As the leg of a model aircraft swings, a fixed cam pushes on a small lever and turns the strut by 90 degrees. Design that lever; 400 a year.

Measure from the strut pin's axis. The strut pin is 9.93 mm across with a 5 mm bore. The lever enters through a 4 mm hole in one wall, and a 3 mm hole lies opposite in the other. An M6 set screw inside the bore clamps it from the side. It must go in to a definite depth and come out again for repair.

At the other end it slides along an aluminium cam: over a slope, through a groove with a 3 mm radius at its floor, and against two edges, 18.6 and 19.8 mm out, in the end positions. The cam is laid out for a tip 25.5 mm out. A stalled drive can press about 130 N on the tip. The cam is greased but open to dust.

With 130 N near the tip, bending where the lever leaves the strut pin is about 130 × 18.5 = 2,400 N mm. On a 3.96 mm shank that is some 400 MPa, too much for mild steel. I use 42CrMo4 bar, bought quenched and tempered to about 30 HRC, which yields at 650 MPa, turned, centreless ground and nickel-plated.

The tip is a full half ball of the shank's own radius, 1.98 mm. It rides in the 3 mm groove without touching with an edge, and it meets the slope the same way at any angle. It reaches 25.5 mm, as the cam asks.

The inner end steps down to a 2.96 mm stub, 3 mm long, for the far hole. The step lies 1.5 mm past the axis, where a 4 mm shank runs into the wall of the 5 mm bore. That is the depth stop. The stub ends 4.5 mm from the axis, inside the strut pin's surface, so nothing rubs in the bearings.

The part in CadQuery (millimetres):

```python
"""Twist pin. A ball-ended lever; z = 0 lies on the strut's axis."""

from math import sqrt
import cadquery as cq

LEAD_IN = 0.3
STRUT_BORE_D = 5
TWIST_PIN_D = 4
TWIST_PIN_PLAY = 0.04  # plating takes up 0.01 of it
TWIST_PIN_REACH = 25.5
TWIST_STUB_D, TWIST_STUB_L = 3, 3  # in the strut pin's far wall; its shoulder is the depth stop
TWIST_PIN_R = (TWIST_PIN_D - TWIST_PIN_PLAY) / 2
TWIST_PIN_SHOULDER = -sqrt(STRUT_BORE_D**2 - TWIST_PIN_D**2) / 2  # where it meets the wall of the strut pin's bore

r, stub, end = TWIST_PIN_R, (TWIST_STUB_D - TWIST_PIN_PLAY) / 2, TWIST_PIN_SHOULDER - TWIST_STUB_L

result = (
    cq.Workplane("XZ")
    .moveTo(0, TWIST_PIN_REACH)
    .lineTo(0, end)
    .lineTo(stub - LEAD_IN, end)
    .lineTo(stub, end + LEAD_IN)
    .lineTo(stub, TWIST_PIN_SHOULDER)
    .lineTo(r, TWIST_PIN_SHOULDER)
    .lineTo(r, TWIST_PIN_REACH - r)
    .radiusArc((0, TWIST_PIN_REACH), -r)
    .close()
    .revolve(360, (0, 0, 0), (0, 1, 0))
)
```
